This is one of two ballast masses in a seabed instrument's throw-away anchor; it must weigh at least 16 kg, and 60 are needed a year. Measured from its horizontal centreline, it rests on two flat bars 50 mm below, each 60 mm wide and centred 90 mm either side of the middle, and is joined for good to them and to a 22 mm steel tube that runs alongside, 41 mm outboard and 45 mm below. A hold-down bracket has two feet, 44 mm wide and 127 mm apart, whose faces stand 48.5 mm from the centreline and look outboard and 10° upward; each has a 9 mm hole for an M8 bolt that pulls with up to 2 kN in a hard landing, and the piece lies in sea water for weeks and is never recovered.

The piece is mostly mass, so I take the cheapest dense form: mild steel round bar, 100 mm across, sawn to 300 mm. That gives π/4 × 0.1² × 0.3 × 7,850 = 18.5 kg. The round side touches both the flat bars and the tube, which leaves natural grooves for the welds.

A bracket foot would rock on a round surface. Two flats are therefore milled 1.5 mm deep, 48.5 mm from the axis, 127 mm apart. Each is 50 mm long for the 44 mm foot and about 24 mm wide. An M8 thread, 18 mm deep, is tapped in the middle of each; 2 kN on the bolt's 36.6 mm² is 55 MPa. Both flats face the same way, so one set-up does them. Paint after welding is enough for a piece that stays on the seabed.

CAD program (FreeCAD, mm):

```python
"""Weight, lying along X with its centreline through the origin. Drawn with the flats facing up (+Z); in the anchor they look outboard and 10° upward."""

import FreeCAD as App
import Part
from FreeCAD import Vector

WEIGHT_D = 100
WEIGHT_L = 300
MOUNT_PAIR = 127
KEEPER_TAP = 18
FLAT_R, FLAT_W = 48.5, 50  # flats on the weight, under the feet of the hold-down bracket (the keeper)
PITCH = {3: 0.5, 4: 0.7, 5: 0.8, 6: 1, 8: 1.25, 10: 1.5, 12: 1.75}
SIDES = (1, -1)


def bores(places, d, depth):
    """Flat-bottomed holes, each sunk along -z of its place."""
    return [Part.makeCylinder(d / 2, depth + 1, place - Vector(0, 0, depth)) for place in places]


def tap_drill(d):
    return {8: 6.8, 12: 10.2}.get(d, round(d - PITCH[d], 1))


def tapped(places, d, depth):
    """Blind threads, with the tap drill's hole about one and a half pitches deeper."""
    return bores(places, d, depth) + bores(places, tap_drill(d), depth + 3 * PITCH[d] - 0.3 * tap_drill(d))


WEIGHT_FLATS = [Vector(s * MOUNT_PAIR / 2, 0, FLAT_R) for s in SIDES]

weight = Part.makeCylinder(WEIGHT_D / 2, WEIGHT_L, Vector(0, 0, -WEIGHT_L / 2))
weight = weight.rotated(Vector(0, 0, 0), Vector(0, 1, 0), 90)
for place in WEIGHT_FLATS:
    corner = place - Vector(FLAT_W / 2, WEIGHT_D / 2, 0)
    weight = weight.cut(Part.makeBox(FLAT_W, WEIGHT_D, WEIGHT_D, corner))
for bore in tapped(WEIGHT_FLATS, 8, KEEPER_TAP):
    weight = weight.cut(bore)

result = weight.removeSplitter()
Part.show(result)
```
